In an injection mould, a slide moves 5 mm out and back every shot, and one guide under its middle must keep it straight, because its flanks run free. Taking the slide's running face as zero, the plate below has a slot 50 mm long and 15 mm wide with 6 mm corner radii, its floor 5 mm down, with M5 threads 15 mm either side of the middle; above, the slide has a groove 15 mm wide and 5 mm deep, open at its ends and nitrided to 58 HRC. The mould stands in the press so that the slide's weight, about 35 N, rests sideways on the guide; it works greased at 80 to 90 °C, must last 40,000 shots between strip-downs and then be replaceable, and 20 are needed a year.

A slide steered at one place needs a close fit there and a guide that can be changed. This key is 14.97 mm wide, which leaves 0.03 mm of play in the 15 mm groove. It is 9.5 mm high: 5 mm sits below the running face and 4.5 mm stands in the groove, with 0.5 mm free above, so it never lifts the slide.

The load is small: 35 N on a straight flank of about 38 x 4.5 mm is 0.2 MPa. Wear decides the material. O1 is milled, hardened to 56 HRC and ground on top, bottom and both flanks. That is slightly softer than the slide, so the cheaper piece should wear first.

Two M5 screws hold it, their heads sunk 5.5 mm to stay below the top. Four notches, 0.5 mm deep in the flanks, hold grease that is fed in through the groove's open end. Holes and notches are cut before hardening, while the steel is soft.

The model, in OpenSCAD:

```openscad
// Centre key. z = 0 is its underside, on the slot's floor; the slide's running face is at z = 5.

$fn = 96;

M5_THROUGH = 5.5;
M5_HEAD = 10;
M5_SINK = 5.5;  // counterbore depth
PLAY = 0.03;
GROOVE_W = 3;  // for grease, in the flat running faces
GROOVE_DEPTH = 0.5;
RELIEF = 0.5;
KEY_W = 15;
KEY_GROOVE = 5;
WEAR_SIZE = 50;
WEAR_T = 5;
SMALL_R = 6;
WEAR_SCREWS = [[-15, 0], [15, 0]];  // the key's two M5 screws
KEY_NOTCH_X = 5;  // greased through the open end of the key's groove
KEY_NOTCH_H = 4;

function corners(x, y) = [[-x, -y], [x, -y], [x, y], [-x, y]];

KEY_H = WEAR_T + KEY_GROOVE - RELIEF;
KEY_NOTCHES = corners(KEY_NOTCH_X, (KEY_W + GROOVE_W) / 2 - GROOVE_DEPTH);
eps = 0.01;

// Holes down from the top of the key.
module holes(mouths, d, depth) {
    for (mouth = mouths)
        translate([mouth[0], mouth[1], KEY_H - depth])
            cylinder(d = d, h = depth + eps);
}

module counterbored(mouths) {
    holes(mouths, M5_THROUGH, KEY_H + eps);
    holes(mouths, M5_HEAD, M5_SINK);
}

module prism(width, length, radius, height) {
    linear_extrude(height)
        offset(r = radius)
            square([width - 2 * radius, length - 2 * radius], center = true);
}

module key() {
    difference() {
        prism(WEAR_SIZE - 0.2, KEY_W - PLAY, SMALL_R, KEY_H);
        counterbored(WEAR_SCREWS);
        holes(KEY_NOTCHES, GROOVE_W, KEY_NOTCH_H);
    }
}

key();
```
